This is the right-hand end wall of a mower's electrics box, with the outlet for its cooling fan. Take the box's lower front corner as origin and measure backward and up.

The wall is welded to the end of a folded tray: front face at 0, floor at height 0, back face at 160 mm, and a top edge at height 194.

A hinged lid of 2 mm sheet closes over the wall. Its outside runs level at height 198 to 80 mm back, slopes to height 133 at 162 mm back, then drops. It must shut without touching.

A 92 mm fan sits inside, 79 mm back and 83 up, with four M4 screws on an 82.5 mm square. Its blades turn in a ring between radii 18.5 and 44. Fingers must not reach them. The box is outdoors but only splash-proof. Make 600 a year.

A flat wall can hold its own fan grille, which saves a bought guard. It is laser cut from 2 mm DC01 and needs no folding.

The outline follows the tray's front, floor and top edge. At top, slope and back it stays 2 mm inside the lid, so the lid shuts freely over paint and welds. At the back it stops 2 mm short of the tray's face, which leaves an edge for the weld.

The grille has three ring-shaped openings, divided by two rings and a hub on three spokes, with rings and spokes 4.5 mm wide. In front of the blades the openings are 6.5 mm wide, to be checked with a test finger. The innermost is 11 mm wide, but lies over the fan's solid hub.

About 2,400 mm² stays open before the blades' 5,000 mm². That roughly half-open area is the price of the narrow gaps. Four 4.5 mm holes take the fan's screws.

The part in CadQuery (millimetres):

```python
"""Right box end. x runs forward and z up; the box's lower front corner lies at x = -299, z = 284."""

import cadquery as cq

CLEAR = {3: 3.4, 4: 4.5, 5: 5.5, 6: 6.6, 8: 9, 10: 11, 12: 13.5, 16: 16.5, 20: 21}  # holes for screws
PLATE = 4
SKIN = 2
REAR = -295
TOP = 482
BOX_FRONT = REAR - PLATE
BOX_BACK = -461
BOX_LOW = 284
BOX_KNEE = ((-379, TOP), (-461, 417))
FAN = (-378, 367)
FAN_SCREWS = 82.5


def side(y, centre=(0, 0)):
    """Workplane (x, z) at y; a positive extrusion runs toward -y."""
    return cq.Workplane("XZ", origin=(centre[0], y, centre[1]))


def box_end():
    (knee_x, _), (_, knee_z) = BOX_KNEE
    corners = [  # x, z, radius
        (BOX_BACK + 4, BOX_LOW, 2),
        (BOX_FRONT, BOX_LOW, 4.5),
        (BOX_FRONT, TOP - 4, 2),
        (knee_x + 1.5, TOP - 4, 3),
        (BOX_BACK + 4, knee_z - 2, 3),
    ]
    end = side(SKIN / 2).polyline([(x, z) for x, z, _ in corners]).close().extrude(SKIN)
    for x, z, r in corners:
        end = end.edges(cq.selectors.NearestToPointSelector((x, 0, z))).fillet(r)

    fan = side(SKIN / 2, FAN)
    end = end.cut(fan.rarray(FAN_SCREWS, FAN_SCREWS, 2, 2).circle(CLEAR[4] / 2).extrude(SKIN))

    # fan grille: two rings and a hub on three spokes
    spokes = fan.polarArray(24, 90, 360, 3).rect(36, 4.5).extrude(SKIN)
    for r in (40, 29, 18):
        slot = fan.circle(r).circle(r - (6.5 if r > 20 else 11)).extrude(SKIN)
        end = end.cut(slot.cut(spokes))
    return end


result = box_end()
```
